Two of these form the sides of a toy tank's hull, 40,000 a year, and carry its wheels and one gearmotor each. Positions are x forward from the hull's middle and z above the ground. Between the sides sit a deck with tabs 11 × 3 at x ±52, underside at z 51.5, and a floor with such tabs at x ±26, underside at z 21. Steel rods of 2 mm pass through at (-80, 38) and (±41, 17.5). The gearmotor lies against the inner face: a wheel boss of 8.6 mm turns at (78, 38), a locating nub 4 across and 2 high stands at (66.5, 38), and two M3 screws pass at x 57.4, z 29.25 and 46.75. Each lower rod pushes up with 26 N when a hand leans on the tank. Objects 10 mm high must pass beneath. Used indoors.

A flat plate with many holes and no other shape suits laser-cut plywood, which needs no die. At 3 mm thick, a lower rod bears on 2 × 3 = 6 mm², so 26 N gives about 4 MPa.

The outline is 180 long and 45 high, from z 13.5 to 58.5. That leaves 3.5 mm over the clearance asked for, and about 4 mm of wood above the deck's slots. The lower edge is flat for 80 mm and then rises to both ends, which still leaves 2.4 mm of wood below the rod holes at x ±41; their load pushes up into the full plate.

Slots are 11.3 × 3.1, for a close glue joint. The rod holes are 2.2, with a spare one at x 0. The boss turns in a 9.5 hole with 0.45 mm all round. The nub's hole is 4.4 and the screw holes are 3.4, so the nub and both screws go in together.

The model, in build123d:

```python
"""Side plate. x along the hull, y the height above the ground."""

from build123d import *

PLY = 3
HULL_L = 180
SIDE_BOTTOM, SIDE_H, SIDE_END_H, SIDE_FLAT, SIDE_CORNER_R = 13.5, 45, 30, 80, 2
DECK_SUNK = 4
FLOOR_Z = 21
TAB_W, DECK_TAB_X, FLOOR_TAB_X, TAB_PLAY, SHEET_PLAY = 11, 52, 26, 0.3, 0.1
SHAFT_HOLE_D, NUB_HOLE_D = 9.5, 4.4
M3_CLEAR = 3.4
SIDE_TOP = SIDE_BOTTOM + SIDE_H
DECK_TOP = SIDE_TOP - DECK_SUNK
DECK_Z = DECK_TOP - PLY
DRIVE_X, IDLER_X, END_Z = 78, -80, 38
ROAD_X, ROAD_Z = 41, 17.5
RUN_BORE = 2.2
MOUNT_X = -20.6
MOUNT_PITCH = 17.5
MODULE = 0.5
SECOND_PINION = (18, 0, 1, 5)
THIRD_WHEEL = (28, 0, 3, 4.5)
LAY_X = -MODULE * (SECOND_PINION[0] + THIRD_WHEEL[0]) / 2

knee = SIDE_TOP - SIDE_END_H
with BuildPart() as part:
    with BuildSketch() as outline:
        Polygon((-SIDE_FLAT / 2, SIDE_BOTTOM), (SIDE_FLAT / 2, SIDE_BOTTOM), (HULL_L / 2, knee), (HULL_L / 2, SIDE_TOP),
                (-HULL_L / 2, SIDE_TOP), (-HULL_L / 2, knee), align=None)
        fillet(outline.vertices(), SIDE_CORNER_R)
        with Locations(*[(s * x, z + PLY / 2) for s in (-1, 1) for x, z in ((DECK_TAB_X, DECK_Z), (FLOOR_TAB_X, FLOOR_Z))]):
            Rectangle(TAB_W + TAB_PLAY, PLY + SHEET_PLAY, mode=Mode.SUBTRACT)
        with Locations((IDLER_X, END_Z), (-ROAD_X, ROAD_Z), (0, ROAD_Z), (ROAD_X, ROAD_Z)):  # the middle hole is a spare
            Circle(RUN_BORE / 2, mode=Mode.SUBTRACT)
        with Locations((DRIVE_X, END_Z)):
            Circle(SHAFT_HOLE_D / 2, mode=Mode.SUBTRACT)
            with Locations((LAY_X, 0)):
                Circle(NUB_HOLE_D / 2, mode=Mode.SUBTRACT)
            with Locations((MOUNT_X, -MOUNT_PITCH / 2), (MOUNT_X, MOUNT_PITCH / 2)):
                Circle(M3_CLEAR / 2, mode=Mode.SUBTRACT)
    extrude(amount=PLY)

result = part.part
```
